Under the nose of a talking robot head, one small part carries the middle of the soft upper lip. Three motors lift it, push it and roll it through flat links.

Requirements, from the centre of the face where its magnet meets the lip's:
- Three parallel level pivots, all 3 mm behind, at 11, 17 and 32 mm above. Each takes an M2 shoulder screw.
- The lowest link runs on the robot's left, the other two on its right. The motors' horn faces are 10 mm apart, and each link with its play needs 2.5 mm of that.
- The lip's pad is 10 mm wide and 7.2 mm high, with a 5 × 2 mm magnet that stands 1 mm proud.
- The lip pulls with up to 2 N. The magnets part at about 7 N, and the face must come off by hand.
- Travel: a few millimetres each way. Indoor use; two a year.

The links leave 10 − 2 × 2.5 = 5 mm between them, so the holder is an upright bar 5 mm wide. I print it in PA12 powder: it is small, it steps forward to the lip, and two a year justify no tool.

Three round bosses of 6 mm, joined by flat bars, carry brass M2 inserts in bores that run right through. Each insert can then face the side where its link runs.

Below the pivots a strip 2.4 mm deep leads down to a pad of 10 × 7.2 mm, the size of the lip's own. The magnet sits there in a pocket with a 0.9 mm floor, and a 0.8 mm rim round its mouth centres the lip's magnet.

The strip is the weakest place. It begins 8 mm above the magnet, and the most the lip can pull it with is the 7 N at which the magnets part: 7 × 8 / (5 × 2.4² / 6) = 12 MPa. The face comes off before the holder breaks.

The part in build123d (millimetres):

```python
"""Upper lip holder, drawn where it sits in the head: the centre of the magnet's face is at (0, -98, 306).

The robot looks along -y, +x is its left, and z is up.
"""

import math
from collections import namedtuple
from build123d import *

Servo = namedtuple("Servo", "length width down up near ears pitch across hole collar collar_h spline face horn "
                   "torque speed")
MICRO = Servo(22.8, 12.2, 15.9, 6.8, 6.1, 32.3, 27.8, 0, 2.2, 11.6, 4, 4.8, 15, 2.7, 0.18, 600)
LONG_HORN, SHORT_HORN = 14, 9
LINK_THICK = 2
LINK_PLAY = 0.25  # at each side of a link
KNEE_D = 6
PIVOT_INSERT_D = 3
PIVOT_SHOULDER = LINK_THICK + 2 * LINK_PLAY
PRINT_PLAY = 0.3
MAGNET_D, MAGNET_H, SOCKET = 5, 2, 0.8
PLATE = 4
FRAME_X = 24  # outer face of a side frame
INNER_X = FRAME_X - PLATE - MICRO.face  # horn faces between them
Crank = namedtuple("Crank", "axis horn link pin way")
UP = (0, 1)
DOWN = (0, -1)
AHEAD = (-1, 0)
LIP_LIFT = Crank((-72, 338.5), LONG_HORN, 22, (-95, 317), AHEAD)
LIP_PUSH = Crank((-72, 338.5), SHORT_HORN, 22, (-95, 323), DOWN)
LIP_ROLL = Crank((-14, 339), SHORT_HORN, 82, (-95, 338), UP)
UPPER_LIP_FACE = (0, -98, 306)
CONNECTOR = (10, 2.9, 7.2)


def rod(start, end, d):
    start, end = Vector(start), Vector(end)
    return Solid.make_cylinder(d / 2, (end - start).length, Plane(start, z_dir=end - start))


def across(xs, at, d):
    """A cylinder along x through the point (y, z)."""
    return rod((xs[0], *at), (xs[1], *at), d)


def block(xs, ys, zs):
    spans = (xs, ys, zs)
    return Solid.make_box(*(abs(b - a) for a, b in spans), Plane(tuple(min(span) for span in spans)))


def slab(xs, outline):
    """A plate across x with an outline of points (y, z)."""
    return Solid.extrude(Face(Wire.make_polygon([(xs[0], *p) for p in outline])), (xs[1] - xs[0], 0, 0))


def web(xs, radius, *path):
    """A flat bar across x along a path of points (y, z), with a round boss at each."""
    bars = [across(xs, p, 2 * radius) for p in path]
    for a, b in zip(path, path[1:]):
        y, z = (0.9 * radius * v / math.dist(a, b) for v in (a[1] - b[1], b[0] - a[0]))
        bars.append(slab(xs, [(p[0] + s * y, p[1] + s * z) for p, s in ((a, 1), (b, 1), (b, -1), (a, -1))]))
    return bars


def magnet_pocket(face, way=(0, 1, 0)):
    """The pocket behind a magnet's face, and the socket before it."""
    return rod(Vector(face) - Vector(way) * MAGNET_H, Vector(face) + Vector(way) * MAGNET_H, MAGNET_D + PRINT_PLAY)


def cut(shapes):
    add(shapes, mode=Mode.SUBTRACT)


def lip_pad(y, z):
    """The front of a lip's holder, round the magnet whose face lies at y, z."""
    wide, deep, high = CONNECTOR
    return block((-wide / 2, wide / 2), (y - SOCKET, y + deep), (z - high / 2, z + high / 2))


half, (_, y, z) = INNER_X - PIVOT_SHOULDER, UPPER_LIP_FACE
pins = [crank.pin for crank in (LIP_LIFT, LIP_PUSH, LIP_ROLL)]
with BuildPart() as holder:
    add(web((-half, half), KNEE_D / 2, *pins))
    add([block((-half, half), (y + 0.5, y + CONNECTOR[1]), (z, pins[0][1])), lip_pad(y, z)])
    cut([magnet_pocket(UPPER_LIP_FACE), *(across((-half, half), pin, PIVOT_INSERT_D) for pin in pins)])

result = holder.part
```
